In a refrigerated vending machine, this wall divides the insulated cold side from the payment column.

- Fills the room between front frame and back panel (831 mm) and between base and top (1,827 mm). Datum: inner face of the front frame, top face of the base.
- A plastic sleeve, 102 x 243 mm outside, passes through it, from 12.1 mm behind the datum and 823.1 mm above it.
- Cables pass in two grommets made for 20 mm holes in 1.2 mm sheet, at 147.1 mm back and 213.1 up, and at 772.1 back and 178.1 up.
- Four steel lock keepers, 40 mm high, are welded to its column side, front ends at the datum, lower ends 311, 731, 1,271 and 1,691 mm up. A forced pull puts up to 1,000 N on them.
- Polyurethane, 35 mm thick, is poured against the cold side above the machine room.
- The press brake folds 1,250 mm at most.
- 1,000 a year.

The wall is one flat sheet of galvanised steel, 1.21 mm thick, 830.9 x 1,826.9 mm. Flanges along the upright edges would stiffen it, but they are far longer than the brake's 1,250 mm. The foam bonds to the sheet over most of its height and does that work instead. The gauge is also the one the grommets grip.

All openings are laser-cut with the outline. The sleeve's window is 102.4 x 243.4 mm, which leaves 0.2 mm all round, so little foam can creep past while it rises. A strip 11.9 mm wide remains in front of the window; like the rest of the front edge, it is welded to the front frame, which takes the pull of the keepers. The two cable holes are plain 20 mm rounds. The wall is welded in with the cabinet and powder coated with it, so cut edges and weld seams are covered together.

The model, in FreeCAD:

```python
"""Partition, drawn in its place in the cabinet.

The origin is on the floor under the cabinet's front left corner, with x to the right, y to the back and z up.
The brief's datum lies at y = 47.9 (FACE) and z = 61.9 (BOTTOM + MID).
"""

import FreeCAD as App
import Part
from FreeCAD import Vector

THIN = 1.21
MID = 1.9
WALL = 2.5  # of mouldings
BOTTOM = 60
TOP = 1890
DEPTH, FRONT = 880, 46  # back and front faces
FACE, BACK = FRONT + MID, DEPTH - THIN  # the insides of front frame and back
PARTITION = 597
TRANSFER_Y = (62.5, 159.5)
TRANSFER_Z = (887.5, 1125.5)
CABLE_HOLES = (195, 275), (820, 240)  # y and z in the partition, for the lift and the cooling units

SLEEVE = [(low - WALL, high + WALL) for low, high in (TRANSFER_Y, TRANSFER_Z)]

# A flat wall of the chamber, with the opening to the port and the cable holes.
(y0, y1), (z0, z1) = [(low - 0.2, high + 0.2) for low, high in SLEEVE]
partition = Part.makeBox(
    THIN, BACK - FACE, TOP - THIN - BOTTOM - MID, Vector(PARTITION - THIN, FACE, BOTTOM + MID)
)
opening = Part.makeBox(THIN + 2, y1 - y0, z1 - z0, Vector(PARTITION - THIN - 1, y0, z0))
holes = [
    Part.makeCylinder(20 / 2, THIN + 2, Vector(PARTITION - THIN - 1, y, z), Vector(1, 0, 0))
    for y, z in CABLE_HOLES
]
partition = partition.cut([opening] + holes)

result = partition
Part.show(result)
```
